- Sheet for the core of a six-pole magnet rotor. The core is three packets, each 30 mm long, and the year's need is 540,000 sheets.
- Shaft: 23.96 mm seat with one straight key, 6 mm wide, standing 2.5 mm above a 12 mm radius.
- Magnets: six round each packet, each a 50° arc with a 21.5 mm inner radius, glued on. They need locating round the rim.
- Against cogging, each packet's magnets must sit 6.67° further round than the last packet's.
- Half a pole's flux, about 10 T·mm for each millimetre of length, passes round between key and magnets.
- Peak torque 15 N·m, held to about 3,400 rpm; top speed 4,000 rpm.

Three packets on a straight key must point three ways. Rather than three different sheets, this one has three key notches, at 0, 126.67 and 253.33° clockwise. Because the poles repeat every 60°, moving to the next notch turns the magnets by 6.67°. One progressive die makes every sheet, from varnished M400-50A strip 0.5 mm thick.

The outline is 43 mm with six ribs, 3.2 mm wide and 1.2 mm high. The space between two magnets is 3.75 mm at their inner face, so a rib leaves about 0.3 mm on each side for glue.

The bore is 24 mm, 0.04 mm loose for retaining compound. Notches are 6.05 mm wide and reach a radius of 14.8 mm, 0.3 mm above the key. Their corners leave 6.4 mm of steel to the rim, which carries the flux at 10 / 6.4 = 1.6 T. Small radii in the notch corners spare the punch.

The model, in CadQuery:

```python
"""Rotor lamination."""

import cadquery as cq

SHEET_T = 0.5
SLOTS = 18
POLES = 6
PACKETS = 3
CORE_D = 43
CORE_BORE = 24
PACKET_TURN = 360 / SLOTS / PACKETS
CORE_RIB_W, CORE_RIB_H, CORE_RIB_R = 3.2, 1.2, 0.4
PACKET_STEP = 360 / PACKETS + PACKET_TURN  # each packet takes the key in another of its three notches
CORE_NOTCH_W = 6.05
CORE_NOTCH_R = 0.25
KEY_ROOM = 2.8

rib = cq.Sketch().rect(2 * CORE_RIB_H, CORE_RIB_W).vertices().fillet(CORE_RIB_R)
notch = cq.Sketch().rect(2 * KEY_ROOM, CORE_NOTCH_W).vertices().fillet(CORE_NOTCH_R)

result = (
    cq.Workplane("XY")
    .circle(CORE_D / 2)
    .circle(CORE_BORE / 2)
    .extrude(SHEET_T)
    # ribs that space the magnets
    .polarArray(CORE_D / 2, 180 / POLES, 360, POLES)
    .placeSketch(rib)
    .extrude(SHEET_T)
    .polarArray(CORE_BORE / 2, 0, -PACKET_STEP, PACKETS, fill=False)
    .placeSketch(notch)
    .cutBlind(SHEET_T)
)
```
